- Holds a small sensor behind a robot's plastic cover, with no screw showing outside.
- Nine in each robot, 2,700 a year: six for sonars, three for motion sensors.
- Depths are measured inward from the cover's skin.
- Cover: PC-ABS 3 mm or ASA 2.5 mm, flat or slightly hollow inside; the roundest, of radius 465, is 1.1 hollow across a length of 63. Nothing may pierce it for fastening.
- Sonar's rubber sleeve: its flange lies against the wall, 2 thick, a slot shape 22 wide with end centres 26 apart.
- Sensor: ears 1.6 thick at depth 12 (11.5 behind the 2.5 mm cover, and up to 1.1 more behind a hollow one), two holes of 3.2, 55 apart; 2.9 x 9.5 tapping screws from behind. Its ear strip is 63 long.
- The motion sensor's lens and lamp need the same middle space as the sleeve.
- Load: 20 N when a lead is pulled off its plug.

With no screws through the cover, the mount is bonded to it and the sensor screwed to the mount. At 2,700 a year a small injection mould pays, and one shape serves both sensors because they share the same ears. ABS bonds well to both cover plastics.

A plate 63 x 29 x 2 mm surrounds the sleeve's flange with 0.3 of play. About 800 mm² is left for glue, so a 20 N pull loads it with 0.025 MPa. Behind the roundest cover the flat plate meets the wall only with its ends, and the gap grows to 1.2 midway, so the glue must be a thick one that fills it.

Two bosses, about 6 mm across, rise to depth 12 behind a flat 3 mm wall and set the sensor's distance from the skin. Their holes taper from 2.45 to 2.2 and run right through the plate, 8.9 long. The screws go in 7.9, so they never reach the cover.

Outline and opening have 1° of draft. The bosses and holes taper too, so that the piece leaves a plain two-part mould.

The model, in FreeCAD:

```python
"""Sonar mount. Bonded behind a cover, round the sleeve's flange; a sonar or a motion sensor is screwed to its two bosses.

z points outward, and z = 0 is the skin of a flat 3 mm cover, so that depths are negative.
"""

import math

import FreeCAD as App
import Part
from FreeCAD import Vector

WALL = 3
BOND = 0.1
SONAR_PITCH = 26
SLEEVE_D = 19
SONAR_FACE = 12
MOUNT = (63, 29, 2)
MOUNT_SCREWS = 55
DRAFT = 1
FIT = 0.3
SIDES = (1, -1)
SLEEVE_L = WALL + BOND
SLEEVE_FLANGE = SLEEVE_D + 3
MOUNT_PARTING = -SLEEVE_L - MOUNT[2]


def outline(centres, radius, z):
    """Equal arcs round the centres, counterclockwise from -y, joined by straight lines."""
    step = 2 * math.pi / len(centres)
    arcs = []
    for i, (x, y) in enumerate(centres):
        start = -math.pi / 2 + i * step
        circle = Part.Circle(Vector(x, y, z), Vector(0, 0, 1), radius)
        arcs.append(Part.ArcOfCircle(circle, start, start + step))
    edges = []
    for arc, following in zip(arcs, arcs[1:] + arcs[:1]):
        edges.append(arc.toShape())
        edges.append(Part.LineSegment(arc.EndPoint, following.StartPoint).toShape())
    return Part.Wire(edges)


def drafted(centres, radius, taper):
    """A solid through the mount's thickness that narrows outward by the taper."""
    inset = MOUNT[2] * math.tan(math.radians(taper))
    return Part.makeLoft([
        outline(centres, radius, MOUNT_PARTING),
        outline(centres, radius - inset, MOUNT_PARTING + MOUNT[2]),
    ], True, True)


x, y = MOUNT[0] / 2 - 6, MOUNT[1] / 2 - 6
part = drafted([(x, -y), (x, y), (-x, y), (-x, -y)], 6, DRAFT)
part = part.cut(drafted([(s * SONAR_PITCH / 2, 0) for s in SIDES], SLEEVE_FLANGE / 2 + FIT, -DRAFT))

screws = [Vector(s * MOUNT_SCREWS / 2, 0, -SONAR_FACE) for s in SIDES]
part = part.fuse([Part.makeCone(2.95, 3.1, SONAR_FACE + MOUNT_PARTING, p) for p in screws])
part = part.cut([Part.makeCone(2.45 / 2, 2.2 / 2, SONAR_FACE - SLEEVE_L, p) for p in screws])

result = part.removeSplitter()
Part.show(result)
```
